Two folding blades of a toy helicopter rotor need a hub that carries them on the mast tube and lets them swing aside when they hit something. Heights are in mm from the blades' middle plane. The tube is Ø1.5 and knurled, with a Ø1.8 shoulder at −2.4 for the hub to stop on. The blade roots are 0.9 thick and Ø3.1 with a Ø2.1 hole, and turn about upright axes 5.6 from the mast, 115° each way to a stop. A cap closes the top from +0.5 up; it has Ø2.05 sockets on the blade axes with floors at +0.75, and Ø1.0 × 4 screws whose heads sit at +1.3. Each blade pulls outward with 2 N, and peak torque is 2.25 mNm. The yearly number is 200,000.

I mould the hub in PA6 as a 0.6 mm plate, 14.2 × 3.1 mm, with everything the blades need standing on it. Its 1.48 mm bore presses on the knurled tube over 2.9 mm and goes home on the shoulder.

Each blade swings on a moulded 2.0 mm post, so no screw thread wears its hole. The post rises to +0.75 and fills the cap's socket. The screw then clamps the cap on the post, and the blade keeps a free slot of 1.0 mm. At 2 N the shear in the hollow post is 2 ÷ 2.64 mm² = 0.8 MPa.

A boss under each post gives the screw its length, down to −2.8, with a 0.8 mm pilot hole. The spacer in the middle ends in two wedges. A blade's root comes to lie on their flanks at 115°, which is the stop. All of it draws from a two-plate mould.

CAD program (CadQuery, mm):

```python
"""Lower hub."""

from math import radians, sin, tan
import cadquery as cq

PLAY = 0.1
PRESS = 0.02
SMALL_SCREW_D = 1.0
SMALL_PILOT_D = 0.8
TUBE_D = 1.5
STOP_LEAD = 0.08
HINGE_R = 5.6
ROOT_R = 1.55
ROOT_T = 0.9
FORK_T = 0.6
HUB_L = 14.2
HUB_W = 2 * ROOT_R
SLEEVE_D = 2.6
SLEEVE_H = 4.8
POST_D, POST_SOCKET, POST_LEAD, FORK_GAP = 2 * SMALL_SCREW_D, 0.25, 0.08, ROOT_T + PLAY
FORK_Z = FORK_GAP / 2 + FORK_T
NUT_D = 2.4
NUT_Z = -2.8
LOWER_FOLD = (-115, 115)


def blade_posts():
    """Two posts for the blades, each over a boss."""
    top = FORK_GAP / 2 + POST_SOCKET
    at = [(-HINGE_R, 0), (HINGE_R, 0)]
    bosses = (
        cq.Workplane("XY", origin=(0, 0, NUT_Z))
        .pushPoints(at)
        .circle(NUT_D / 2)
        .extrude(-FORK_Z - NUT_Z)
    )
    posts = (
        cq.Workplane("XY", origin=(0, 0, -FORK_GAP / 2))
        .pushPoints(at)
        .circle(POST_D / 2)
        .extrude(top + FORK_GAP / 2)
        .faces(">Z")
        .edges()
        .chamfer(POST_LEAD)
    )
    return bosses, posts


def hub_plate():
    """A plate below the blade roots, with its half of the sleeve."""
    plate = (
        cq.Workplane("XY", origin=(0, 0, -FORK_Z))
        .rect(HUB_L, HUB_W)
        .extrude(FORK_T)
        .edges("|Z")
        .fillet(0.4)
    )
    sleeve = (
        cq.Workplane("XY", origin=(0, 0, -SLEEVE_H / 2))
        .circle(SLEEVE_D / 2)
        .extrude(SLEEVE_H / 2 - FORK_Z)
    )
    return plate.union(sleeve)


def make_lower_hub():
    """The spacer between the plates ends in two wedges, on whose flanks a folded blade comes to lie."""
    fold = radians(LOWER_FOLD[1])
    nose = HINGE_R - ROOT_R / sin(fold)
    wedge = [(nose + HUB_W / 2 / tan(fold), -HUB_W / 2), (nose, 0), (nose + HUB_W / 2 / tan(fold), HUB_W / 2)]
    spacer = (
        cq.Workplane("XY", origin=(0, 0, -FORK_GAP / 2))
        .polyline(wedge + [(-x, -y) for x, y in wedge])
        .close()
        .extrude(FORK_GAP)
    )
    # the bore for the tube, with a lead-in at its mouth
    hub = (
        hub_plate()
        .union(spacer)
        .faces("<Z")
        .workplane(origin=(0, 0, 0))
        .hole(TUBE_D - PRESS)
        .faces("<Z")
        .edges(cq.selectors.RadiusNthSelector(0))
        .chamfer(STOP_LEAD)
    )
    bosses, posts = blade_posts()
    # the pilot holes for the screws
    return (
        hub.union(bosses)
        .union(posts)
        .faces("<Z")
        .workplane(origin=(0, 0, 0))
        .pushPoints([(-HINGE_R, 0), (HINGE_R, 0)])
        .hole(SMALL_PILOT_D)
    )


result = make_lower_hub()
```
